Two steel plates, each 2 mm thick, form a plane's cutting assembly. This screw clamps them together from below and is slackened at every sharpening.

It passes through an 11 mm wide slot in the lower plate and into an M8 × 0.75 thread in the upper one. To part the plates, the slackened screw's head is slid to a 17.5 mm round eye at the end of the slot and lifted through.

The head lies in a recess of the bed, 4.5 mm deep below the lower plate, 20 mm wide and 22 mm long, with 7 mm corner radii. The plates move 3 mm each way from the middle, and the head must then meet the recess's end as the stop for the feed. They also swing, which carries the head 1.6 mm sideways. A forced adjuster pushes it against the stop with about 1,000 N. Above the upper plate there is at least 5 mm of free space. We need 20,000 a year, for use in damp shops.

The head's diameter is settled from three sides. It must bridge the 11 mm slot, pass the 17.5 mm eye, and touch the recess's end after 3 mm: 22 − 2 × 3 = 16 mm. That gives 2.5 mm of bearing on each side of the slot, and it leaves room for the sideways swing.

I make the head 3.5 mm high, 1 mm clear of the recess's floor. The shank is 4.5 mm long: 4 mm for the two plates and 0.5 mm through, so the whole 2 mm of thread in the upper plate is used.

The stop force of 1,000 N shears the 8 mm shank at less than 30 MPa. It meets the head about 3.5 mm below the thread, so it also bends the shank: 3,500 N·mm on the 7.1 mm thread root gives about 100 MPa. Soft steel yields at about 200 MPa, so soft cold-heading steel is enough. A head twice the shank's diameter is also within what heading can upset in ductile wire. The thread is rolled. A plain slot, 1.2 mm wide and 1.6 mm deep, takes the owner's screwdriver, and zinc plating keeps off rust.

CAD program (CadQuery, mm):

```python
"""Chipbreaker screw, drawn head up from z = 0, the head's bearing face. In the plane it is the other way up, with its head below the plates."""

import cadquery as cq

M8 = 8
DRIVER_SLOT = 1.2
DRIVER_DEPTH = 1.6
BREAKER_SCREW_L = 4.5
BREAKER_HEAD_D = 16
BREAKER_HEAD_H = 3.5

screw = (
    cq.Workplane("XY")
    .circle(BREAKER_HEAD_D / 2)
    .extrude(BREAKER_HEAD_H)
    .edges("<Z")
    .fillet(0.3)
    .edges(">Z")
    .fillet(0.8)
    .faces("<Z")
    .workplane()
    .circle(M8 / 2)
    .extrude(BREAKER_SCREW_L)
    .faces(">Z")
    .workplane()
    .rect(30, DRIVER_SLOT)
    .cutBlind(-DRIVER_DEPTH)
)

result = screw
```
